Joins a tubular upright to the valve body of a bath mixer. Heights are from the body's seating face, up into the body.
- Body: M36 x 1.25 internal thread, 10.9 mm deep, with 13 mm of free depth; outside diameter 42.4 mm.
- Tube: 38.4 mm bore, 42.4 mm outside, hard-drawn brass, ending 1 mm below the seating face. The joint with it is permanent and must not soften it.
- Two hoses pass through and need a 30.6 mm opening.
- Loads at the seating face: 32 N·m bending together with 39 N·m twist, or 39 N·m bending alone.
- The 1 mm between tube and body is visible and must match the chromed tube.
- Quantity: 5,000 a year.

Thread, shoulder and spigot share one axis, so the piece is turned from CW617N brass. The 1 mm flange fills the visible gap at the tube's own 42.4 mm diameter, and is polished and plated with the tube after soldering.

The spigot is 38.2 mm across, a 0.1 mm solder gap a side, and 25 mm long. Twist then loads the solder with only 39 N·m / (19.1 mm x 3,000 mm²) = 0.7 MPa, so soft solder is enough and the tube stays hard.

One way round, the same twist would unscrew the body, so the M36 thread is set in medium-strength thread locker. Over the 6 mm of full thread it carries 39 N·m / (18 mm x 680 mm²) = 3.2 MPa, under half of what such a locker usually holds.

The bore is 31.5 mm to pass the hoses. That makes the thread relief, 34.3 mm across, the weakest section. Bending gives 32 N·m / 1,144 mm³ = 28 MPa and twist 17 MPa, about 41 MPa combined. The relief has a round root, because a sharp corner would concentrate that stress in a 1.4 mm wall.

The part in FreeCAD (millimetres):

```python
"""Sleeve. z = 0 bears on the body; its flange sits on the column's end, and is polished and plated with it."""

import math

import FreeCAD as App
import Part
from FreeCAD import Vector

M36 = 36
RELIEF_R = 1
M36_CHAMFER = 0.8
M36_RELIEF_D = 34.3
COLUMN_D, COLUMN_WALL = 42.4, 2  # 1 1/4 inch pipe size
SLEEVE_D, SLEEVE_BORE = COLUMN_D - 2 * COLUMN_WALL - 0.2, 31.5
SLEEVE_LAP = 25
SLEEVE_FLANGE = 1
SLEEVE_THREAD = 9
SLEEVE_RELIEF = 2.2

# The relief has a round root, behind a thread that carries bending.
root_r = M36_RELIEF_D / 2
arc_x = root_r + RELIEF_R  # centre of the root's arcs
arc_mid = RELIEF_R * math.sqrt(0.5)
lip = RELIEF_R - math.sqrt(RELIEF_R**2 - (arc_x - M36 / 2) ** 2)  # where the arcs meet the thread's outside

start = Vector(SLEEVE_BORE / 2, 0, -SLEEVE_FLANGE - SLEEVE_LAP)
relief_start = Vector(M36 / 2, 0, lip)
root_start = Vector(root_r, 0, RELIEF_R)
root_end = Vector(root_r, 0, SLEEVE_RELIEF - RELIEF_R)
relief_end = Vector(M36 / 2, 0, SLEEVE_RELIEF - lip)

lower = Part.makePolygon([
    start,
    Vector(SLEEVE_D / 2, 0, -SLEEVE_FLANGE - SLEEVE_LAP),
    Vector(SLEEVE_D / 2, 0, -SLEEVE_FLANGE),
    Vector(COLUMN_D / 2, 0, -SLEEVE_FLANGE),
    Vector(COLUMN_D / 2, 0, 0),
    Vector(M36 / 2, 0, 0),
    relief_start,
])
relief = [
    Part.Arc(relief_start, Vector(arc_x - arc_mid, 0, RELIEF_R - arc_mid), root_start).toShape(),
    Part.LineSegment(root_start, root_end).toShape(),
    Part.Arc(root_end, Vector(arc_x - arc_mid, 0, SLEEVE_RELIEF - RELIEF_R + arc_mid), relief_end).toShape(),
]
upper = Part.makePolygon([
    relief_end,
    Vector(M36 / 2, 0, SLEEVE_THREAD - M36_CHAMFER),
    Vector(M36 / 2 - M36_CHAMFER, 0, SLEEVE_THREAD),
    Vector(SLEEVE_BORE / 2, 0, SLEEVE_THREAD),
    start,
])

profile = Part.Face(Part.Wire(lower.Edges + relief + upper.Edges))
result = profile.revolve(Vector(0, 0, 0), Vector(0, 0, 1), 360)
Part.show(result)
```
